First gear of the drive in a light-powered robot fish, where every bit of friction costs swimming time.

- Sits on a plain motor shaft, 2 mm across, which ends 6 mm from the motor's mounting face.
- Drives a moulded gear of 30 teeth, module 0.4, 20 degrees, profile shift -0.2, on an axis 8.4 mm away. That gear's teeth lie 3.4 to 5.6 mm from the motor's face.
- Free length along the shaft: 1.5 to 6.6 mm from that face.
- Runs at about 2,000 rpm in both directions. The stalled motor gives 1.5 mN m.
- Works greased, in a closed capsule whose air may be damp.
- 20,000 a year, fitted without adhesive.

The centre distance settles the teeth: 2 x 8.4 / 0.4 = 42, less 30, leaves 12. A shift of +0.2 balances the wheel's -0.2, so the centres stay at 8.4 mm, and it thickens the small gear's roots.

Acetal runs quietly in grease and hardly swells in damp, which nylon would. All teeth come from one mould half.

The bore is 1.96 mm, 0.04 under the shaft, and grips by the press fit alone. To give it length, the pinion is 4.2 mm long, though its mate is only 2.2 wide. Pressed on flush with the shaft's end, it stays 0.3 mm clear of the plate behind. Under the tooth roots 1 mm of plastic is left round the bore.

At stall a tooth carries 1.5 / 2.4 = 0.6 N. Over 2.2 mm of face, with a form factor of 0.25, that is about 3 MPa.

The model, in build123d:

```python
"""Motor pinion. z = 0 is the end that lies flush with the shaft's, 6 mm from the motor's face.
z runs toward the motor, so the end with the lead-in goes on first."""

import math
from build123d import *

LEAD_IN = 0.3
MOTOR_SHAFT_D = 2
MODULE, SHIFT, ADDENDUM, BACKLASH = 0.4, 0.2, 1, 0.08
MOTOR_TEETH = 12
DEDENDUM = 1.25
MOTOR_PINION_L = 4.2  # pressed on until it is flush with the shaft


def slope(angle):
    return math.tan(math.radians(angle))


def outline(points, plane=Plane.XY):
    with BuildSketch(plane) as sketch:
        Polygon(*points, align=None)
    return sketch.sketch


def bore(d, mouth, end):
    """A hole along z, with a lead-in at its mouth."""
    with BuildPart() as part:
        revolve(outline([(0, mouth), (d / 2 + LEAD_IN, mouth), (d / 2, mouth + math.copysign(LEAD_IN, end - mouth)), (d / 2, end), (0, end)], Plane.XZ), Axis.Z)
    return part.part


def spur(teeth, shift, z=0, toward=90, module=MODULE, dedendum=DEDENDUM):
    """Involute teeth of 20 degrees. In the direction `toward` a pinion has a tooth, a wheel a gap."""
    pitch = module * teeth / 2
    base, root, tip = pitch * math.cos(math.radians(20)), pitch + module * (shift - dedendum), pitch + module * (shift + ADDENDUM)
    involute = lambda r: math.tan(math.acos(base / r)) - math.acos(base / r)
    thick = module * (math.pi / 2 + 2 * shift * slope(20)) - BACKLASH / 2
    half = lambda r: math.degrees(thick / pitch / 2 + involute(pitch) - involute(max(r, base)))
    foot = max(base, root)
    with BuildSketch(Plane.XY.offset(z)) as gear:
        with BuildLine():
            for k in range(teeth):
                middle = toward + (k + (shift < 0) / 2) * 360 / teeth
                at = lambda r, side, turn=0: Vector(r, 0).rotate(Axis.Z, middle + turn + side * half(r))
                for side in (-1, 1):
                    ThreePointArc(at(foot, side), at((foot + tip) / 2, side), at(tip, side))
                    if root < foot:
                        Line(at(root, side), at(foot, side))
                Line(at(tip, -1), at(tip, 1))
                Line(at(root, 1), at(root, -1, 360 / teeth))
        make_face()
    return gear.sketch


with BuildPart() as pinion:
    extrude(spur(MOTOR_TEETH, SHIFT), MOTOR_PINION_L)
    add(bore(MOTOR_SHAFT_D - 0.04, MOTOR_PINION_L, 0), mode=Mode.SUBTRACT)

result = pinion.part
```
